The electronics in a spray drone's nose need a weather cover that lets a radio aerial and a compass beneath it work. All positions run from the centre line, the frame's top face and the tank's front face behind. The electronics case reaches 105 mm forward, 135 mm to each side and 61.5 mm up; the tank's front edge is 88 mm up. Two upright metal strips, 103.5 mm to each side, offer their front faces 124 mm forward, with 4.5 mm holes 27.5 and 41.5 mm up. They are fastened to the cover first, and then screwed to the frame from below. A stowed arm, 51 mm thick, crosses in front with its axis 26.5 mm down, 149 mm forward at the centre and 133 mm forward at 100 mm right. A clip 16 mm wide stands forward from the frame, 114.5 mm to the left, its top 4.5 mm down. At each front corner an arm's hinge stub, 45 mm thick, runs out at 45 degrees, its axis 26.5 mm down and 192 mm to the side at 85 mm forward; the screw heads over it stand 2.8 mm up. Sun, rain and spray mist act on the cover; 1,000 a year.

Aerial and compass rule out metal, so the hood is moulded in PC-ABS, 2.5 mm thick. Plain PC-ABS turns brittle in the sun, so the grade must be UV-stabilised. Solvents in some crop sprays crack PC-ABS under stress, first round the screws, so bosses of this grade with their screws in must still be tested with the sprays to be used. It is drawn off forward, and only the slot in each side needs a slide.

The top rises aft at 16.5 degrees from a nose of 19 mm radius and ends about level with the tank's edge, 3 mm ahead of it. Below the nose the front falls back, first at 40 degrees from the upright and then at 20, which leaves room for the stowed arm. The lower edge has a notch 35 mm wide at its foot for the clip.

Four bosses meet the front faces of the strips. Tapping screws enter them from inside, so no screw pierces the outer skin and no water follows one in. The bosses run along the mould's draw and need no slides. The cheeks widen the hood to 181 mm a side at the rear, well clear of the case.

The model, in CadQuery:

```python
"""Hood. The nose points to -x and the left side is -y; the tank's front face lies at x = -136, the frame's top face at z = 368.5."""

import math
import cadquery as cq

COVER_WALL, COVER_LOW = 2.5, 372
HOOD_BACK, HOOD_HALF, HOOD_CHIN_Z, HOOD_NOSE_R = -139, 115, 323, 19
HOOD_NOSE = (-258, 403)                     # centre of the nose's round
HOOD_SLOPE, HOOD_CHIN, HOOD_APRON = 16.5, 40, 20   # top against the level, chin and apron against the upright
HOOD_CHIN_L = 50
HOOD_CHEEK = (37, 57, -16)                  # way in which the section runs on into each cheek
HOOD_SIDE, HOOD_SIDE_TAPER = 181, 5
HOOD_CHIN_HALF, HOOD_NOTCH = (146, 160), (-134, -101, 369)
HOOD_SLOT = (-197, 383, 18, 2.5)
HOOD_BOSS_X, HOOD_BOSS_Y, HOOD_BOSS_Z, BOSS_D, BOSS_PILOT = -260, 103.5, (396, 410), 8.2, 3.3


def rod(d, a, b, d_end):
    """A cone from a to b."""
    way = cq.Vector(b) - cq.Vector(a)
    return cq.Workplane(obj=cq.Solid.makeCone(d / 2, d_end / 2, way.Length, cq.Vector(a), way))


def block(x, y, z):
    """A box between pairs of coordinates."""
    return cq.Workplane("XY", origin=(x[0], y[0], z[0])).box(x[1] - x[0], y[1] - y[0], z[1] - z[0], centered=False)


def polar(r, degrees):
    return r * math.cos(math.radians(degrees)), r * math.sin(math.radians(degrees))


def tan(degrees):
    return math.tan(math.radians(degrees))


def hood_form(wall):
    """The hood's outside, or with wall the room in it; both run on past the rear and lower edges."""
    # the section's points are in (x, z)
    r, nose = HOOD_NOSE_R - wall, cq.Vector(*HOOD_NOSE)
    way = lambda degrees: cq.Vector(*polar(1, degrees))
    top, chin = nose + way(90 + HOOD_SLOPE) * r, nose + way(180 + HOOD_CHIN) * r
    crease = chin + way(270 + HOOD_CHIN) * (HOOD_CHIN_L + wall * tan((HOOD_CHIN - HOOD_APRON) / 2))
    back, low = top + way(HOOD_SLOPE) * 170, crease + way(270 + HOOD_APRON) * 70
    half = HOOD_HALF - wall / 4
    section = (
        cq.Workplane("XZ", origin=(0, half, 0))
        .moveTo(top.x, top.y)
        .threePointArc(nose + way(160) * r, chin)
        .lineTo(crease.x, crease.y)
        .lineTo(low.x, low.y)
        .lineTo(back.x, low.y)
        .lineTo(back.x, back.y)
        .close()
    )
    face = cq.Face.makeFromWires(section.val())
    cheek = cq.Workplane(obj=cq.Solid.extrudeLinear(face, cq.Vector(HOOD_CHEEK) * 1.3))

    # the tapering room between the two sides
    front, rear = -400, 0
    side = lambda x: HOOD_SIDE - wall + (x - HOOD_BACK) * tan(HOOD_SIDE_TAPER)
    between = (
        cq.Workplane("XY", origin=(0, 0, 200))
        .polyline([(front, -side(front)), (rear, -side(rear)), (rear, side(rear)), (front, side(front))])
        .close()
        .extrude(400)
    )
    return section.extrude(2 * half).union(cheek).union(cheek.mirror("XZ")).intersect(between)


def hood_opening():
    """What is cut from the hood's lower edge, in (y, z): the way for the frame, the hinge stubs and the clip."""
    (low, high), (notch_out, notch_in, notch_top) = HOOD_CHIN_HALF, HOOD_NOTCH
    return [(-220, 250), (220, 250), (220, COVER_LOW), (high, COVER_LOW), (low, HOOD_CHIN_Z), (notch_in + 2, HOOD_CHIN_Z), (notch_in, notch_top), (notch_out + 6, notch_top),
            (notch_out, HOOD_CHIN_Z), (-low, HOOD_CHIN_Z), (-high, COVER_LOW), (-220, COVER_LOW)]


def hood_bosses():
    return [(y, z) for y in (-HOOD_BOSS_Y, HOOD_BOSS_Y) for z in HOOD_BOSS_Z]


def hood_slots():
    x, z, length, high = HOOD_SLOT
    return [block((x - length / 2, x + length / 2), y, (z - high / 2, z + high / 2)) for y in ((-260, -165), (165, 260))]


def hood_blank():
    part = hood_form(0).cut(hood_form(COVER_WALL))
    boss_room, pilot_room = hood_form(1), hood_form(COVER_WALL - 0.3)
    for y, z in hood_bosses():
        part = part.union(rod(BOSS_D, (HOOD_BOSS_X, y, z), (-280, y, z), BOSS_D + 0.8).intersect(boss_room))
    for y, z in hood_bosses():
        part = part.cut(rod(BOSS_PILOT + 0.1, (HOOD_BOSS_X, y, z), (-280, y, z), BOSS_PILOT - 0.3).intersect(pilot_room))
    part = part.cut(block((HOOD_BACK, 20), (-300, 300), (200, 600)))
    return part.cut(cq.Workplane("YZ").polyline(hood_opening()).close().extrude(300, both=True))


result = hood_blank()
for slot in hood_slots():
    result = result.cut(slot)
```
